- Joins a robot arm to the steel column it stands on.
- Datum: the column's axis. Below: a square tube, 254 outside with 14 mm corner radii, 9.5 wall, centred.
- Above: the arm's cast foot, 375 square and 22 thick, with four 18 mm holes on a 320 x 320 square for M16 x 45 screws put in from above.
- On the +x side the foot runs into a connector box, 196 wide, which ends 250 from the axis. Its underside is level with the foot's, and is open over y = -83 to 83 as far as x = 240. The arm's 400 V motor socket is in its end wall.
- Two 8 x 40 dowels at (-170, -110) and (170, 110), half their length in the foot. Their holes are finished with the arm in place.
- Load: 250 kg of arm, and a tilting moment of 3,000 N m at peak, reversing.
- Dry, indoors. One per machine, 20 machines a year.

The screws decide the thickness. An M16 x 45 through a 22 mm foot leaves 23 mm, so 25.4 mm plate takes all of it in thread, 1.4 diameters, and no nuts are needed under the plate.

Strength then follows. Tilting along a diagonal, the moment puts 3,000 / 0.453 = 6.6 kN on one screw, which sits 53 mm diagonally outside the tube's rounded corner. On a 100 mm strip that is 6,600 x 53 / (100 x 25.4² / 6) = 33 MPa.

I make it 450 x 400 with 20 mm corners, 12.5 mm wider than the foot's square on three sides. On the +x side it reaches 250 mm from the axis, level with the connector box's end. A 400 mm square would stop 50 mm short of that, and leave a slot of 40 x 166 mm open from below, where fingers can reach the back of the 400 V socket. S235 is laser cut, then drilled and tapped, and it welds readily to the column. The two 8 mm dowel holes are reamed through the foot, so neither part needs an exact pattern. There is a 120 mm hole in the middle.

CAD program (build123d, mm):

```python
"""Pedestal top."""

from build123d import *

CUT = Mode.SUBTRACT
PLATE_25 = 25.4
ARM_BOLTS = 320


def grid(dx, dy, x=0, y=0):
    """The corners of a rectangle about x, y; a pair if one side is 0."""
    return sorted({(x + i * dx / 2, y + j * dy / 2) for i in (-1, 1) for j in (-1, 1)})


def block(x0, x1, y0, y1, z0, z1, r=0, plane=Plane.XY, mode=Mode.ADD):
    """A rectangle, with corner radius r, extruded from z0 to z1."""
    with BuildSketch(plane.offset(z0)) as outline:
        with Locations(((x0 + x1) / 2, (y0 + y1) / 2)):
            RectangleRounded(x1 - x0, y1 - y0, r) if r else Rectangle(x1 - x0, y1 - y0)
    extrude(outline.sketch, z1 - z0, dir=plane.z_dir, mode=mode)


def slab(w, h, z0, z1, r=0, x=0, y=0, plane=Plane.XY, mode=Mode.ADD):
    block(x - w / 2, x + w / 2, y - h / 2, y + h / 2, z0, z1, r, plane, mode)


def boss(d, z0, z1, spots=((0, 0),), plane=Plane.XY, mode=Mode.ADD):
    with BuildSketch(plane.offset(z0)) as outline:
        with Locations(*spots):
            Circle(d / 2)
    extrude(outline.sketch, z1 - z0, dir=plane.z_dir, mode=mode)


def bore(d, z0, z1, spots=((0, 0),), plane=Plane.XY):
    boss(d, z0, z1, spots, plane, CUT)


BASE_PINS = grid(340, 220)
w = 450
h = 400
t = PLATE_25
holes = [(16, grid(ARM_BOLTS, ARM_BOLTS)), (8, BASE_PINS[::3]), (120, [(0, 0)])]
r = 20

with BuildPart() as part:
    slab(w, h, 0, t, r, x=25)  # reaches x = 250, and shuts the arm's connector box from below
    for d, spots in holes:
        bore(d, 0, t, spots)

result = part.part
```
